Inside the nose of a small catapult-launched aircraft, a member along the belly has to carry the front landing leg and a launch stud. The fuselage is a tube of 157 mm bore with a 1.5 mm wall; measure x forward from the stud and z from the tube's axis. The stud has an M8 thread that comes up through the belly at x = 0, with its nut inside, and takes about 100 N sideways. The leg's two 5 mm wires lie fore and aft at z = -87 and are clamped from below over 42 × 22 mm areas centred at x = 182 and 272. Each wire ends in an upright 24 mm tang, 15 mm behind its clamp's centre. A hard landing folds the wires at about 30 N m each. A battery tray passes above at z = -51. We need 40 a year.

The leg's moment has to spread into a thin tube, so I make one long bar, 330 × 28 mm, curved underneath to bond along the belly. Its top is at z = -62, which leaves 11 mm under the tray. Pads, sockets and a curved underside in one piece suit sintered PA12, with no mould to pay for.

Two pads reach down through the tube to the wires. Each has a half-round groove, a pocket for the wire's bend and a 5.2 mm socket for the tang. The tang stops the leg from folding sideways, which a round wire in a clamp could otherwise do. Four M4 inserts in each pad take the clamp's screws, so a bent leg comes off from outside.

At the stud, a 21 mm well gives room for washer, nut and socket, over a floor 4.4 mm thick. Two pockets between the loaded places leave 2 mm side walls and save weight.

The part in CadQuery (millimetres):

```python
"""Keel. Carries the nose leg's pads and the launch lug, which is the brief's stud.

Here x runs forward with the stud at x = 97, so take 97 off for the brief's x; z counts from the tube's axis, as in the brief.
"""

import cadquery as cq

AXIS_Z = 310  # height of the fuselage's axis
BOND, GLUE_LINE = 0.2, 0.1  # play of a glued seat across it, and on one face
CLEAR = {2: 2.4, 2.5: 2.9, 3: 3.4, 4: 4.5, 5: 5.5, 6: 6.6, 8: 9}
LEG_D = 5
NOSE_PAD_Z = 223
NOSE_PAD_XS = (279, 369)
BRACKET = (42, 22, 10)
CAP_GAP = 0.25
CAP_SCREWS = [(x, y) for x in (-3, 14) for y in (-6.5, 6.5)]
TANG_X, TANG, TANG_R = -15, 24, 10  # each nose rod ends in a tang that stands in the keel, so that the leg cannot turn in its clamps
BODY_R = 80
BODY_WALL = 1.5
INSIDE_R = BODY_R - BODY_WALL - GLUE_LINE
KEEL = (72, 402)
KEEL_TOP = -62
KEEL_HALF = 14
LUG_X = 97


def block(x0, x1, y0, y1, z0, z1):
    return cq.Workplane("XY", origin=(x0, y0, z0)).box(x1 - x0, y1 - y0, z1 - z0, centered=False)


def insert_holes(body, plane, points, size, length):
    """The seats of heat-set inserts, with room for the screws' tips."""
    return (
        body.copyWorkplane(cq.Workplane(plane))
        .pushPoints(points)
        .cboreHole(size + 0.4, size + 1, length, depth=length + 4)
    )


def nose_pad(body, x, z):
    """The upper half of a nose rod's clamp, with four inserts, a pocket for the rod's bend and a socket for its tang."""
    seat, tang, half = z + CAP_GAP, x + TANG_X, (LEG_D + BOND) / 2
    pad = (
        cq.Workplane("XY", origin=(x, 0, seat))
        .rect(BRACKET[0], BRACKET[1])
        .extrude(12 - CAP_GAP)
        .edges("|Z")
        .fillet(2)
    )
    rod = (
        cq.Workplane("YZ", origin=(tang + TANG_R, 0, z))
        .circle(LEG_D / 2)
        .extrude(BRACKET[0] / 2 - TANG_X - TANG_R + 1)
    )
    bend = block(tang - half - BOND, tang + TANG_R, -half - BOND, half + BOND, z, z + TANG_R)
    socket = cq.Workplane("XY", origin=(tang, 0, z)).circle(half).extrude(TANG + 5)
    body = body.union(pad).cut(rod).cut(bend).cut(socket)
    return insert_holes(body, cq.Plane((x, 0, seat), (1, 0, 0), (0, 0, -1)), CAP_SCREWS, 4, 8)


LUG_SEAT = -74

part = (
    cq.Workplane("YZ", origin=(KEEL[0], 0, 0))
    .circle(INSIDE_R)
    .extrude(KEEL[1] - KEEL[0])
    .intersect(block(KEEL[0], KEEL[1], -KEEL_HALF, KEEL_HALF, -90, KEEL_TOP))
)
for x0, x1 in ((116, 224), (305, 330)):
    part = part.cut(block(x0, x1, 2 - KEEL_HALF, KEEL_HALF - 2, -76, KEEL_TOP).edges("|Z").fillet(3))
part = (
    part.copyWorkplane(cq.Workplane("XY", origin=(0, 0, KEEL_TOP)))
    .pushPoints([(LUG_X, 0)])
    .cboreHole(CLEAR[8], 21, KEEL_TOP - LUG_SEAT)
)
for x in NOSE_PAD_XS:
    part = nose_pad(part, x, NOSE_PAD_Z - AXIS_Z)

result = part
```
